This part closes the combustion chamber of a 4.55 cc glow engine and carries its plug. Heights are from the top face of the cylinder sleeve.

- The sleeve is bored 18.66 mm at the top and has a 25.5 mm flange. A 0.2 mm copper shim, 18.8 mm inside, lies on it.
- The flat-topped 18.68 mm piston stops 1.2 mm below the datum.
- The cooling head presses down at 3.5 mm, in a 25.6 mm recess. Above that it has a 12 mm hole up to 6.5 mm, which opens into a 20 mm well.
- The glow plug has a 1/4-32 thread and reaches 4.7 mm below its 9 mm copper washer. Its hollow tip adds about 23 mm³.

Aim for a compression ratio of 12 to 13. Peak pressure is 50 bar. Heat must pass freely into the cooling head. Yearly need: 20,000.

Aluminium 6061-T6 conducts heat well and turns cleanly. Spigot, bowl and plug thread are cut in one chucking, so they share an axis; the plug's seat follows.

An 18.60 mm spigot enters the sleeve with 0.06 mm of play and stops 0.6 mm above the piston. Outside the 12 mm bowl this forms a squish band 3.3 mm wide, which drives the charge inwards to the plug. The bowl rises 2.7 mm on a 7 mm arc to the plug's thread. Squish gap, bowl and plug tip hold about 400 mm³, so compression is 4,549 ÷ 400 + 1 = 12.4.

The 25.5 mm flange, 3.3 mm thick, is squeezed between shim and cooling head, and passes its heat there. An 11.8 mm boss rises through the head to 7 mm, 0.5 mm above the well's floor. The plug's washer thus seats on the button, and its thread engages by 4.7 mm.

The model, in FreeCAD:

```python
"""Head button. Heights are from the crankshaft's axis; the sleeve's top face is at FLANGE_TOP, 47.5 mm."""

import math

import FreeCAD as App
import Part
from FreeCAD import Vector

BORE, THROW, ROD_LENGTH = 18.68, 8.3, 30
DECK = 46
FLANGE_D = 25.5
FLANGE_TOP = DECK + 1.5
SHIM_T = 0.2
CROWN = 8
BUTTON_TOP = 51
BOSS_D = 12
PLUG_SEAT = 54.5
SQUISH, BOWL_D, BOWL_TOP, BOWL_R = THROW + ROD_LENGTH + CROWN + 0.6, 12, 49.6, 7
PLUG_THREAD = (6.35, 25.4 / 32)


bowl_rim = Vector(BOWL_D / 2, 0, SQUISH)
bowl_top = Vector(PLUG_THREAD[0] / 2, 0, BOWL_TOP)

button = Part.makePolygon([
    bowl_rim,
    Vector((BORE - 0.08) / 2, 0, SQUISH),
    Vector((BORE - 0.08) / 2, 0, FLANGE_TOP + SHIM_T),
    Vector(FLANGE_D / 2, 0, FLANGE_TOP + SHIM_T),
    Vector(FLANGE_D / 2, 0, BUTTON_TOP),
    Vector((BOSS_D - 0.2) / 2, 0, BUTTON_TOP),
    Vector((BOSS_D - 0.2) / 2, 0, PLUG_SEAT),
    Vector(PLUG_THREAD[0] / 2, 0, PLUG_SEAT),
    bowl_top,
])

# The bowl's wall bulges up and outwards from its chord
chord = bowl_top - bowl_rim
sagitta = BOWL_R - math.sqrt(BOWL_R**2 - (chord.Length / 2) ** 2)
outward = Vector(chord.z, 0, -chord.x).normalize()
bowl_mid = (bowl_rim + bowl_top) * 0.5 + outward * sagitta
bowl = Part.Arc(bowl_top, bowl_mid, bowl_rim).toShape()

profile = Part.Face(Part.Wire(button.Edges + [bowl]))
result = profile.revolve(Vector(0, 0, 0), Vector(0, 0, 1), 360)

Part.show(result)
```
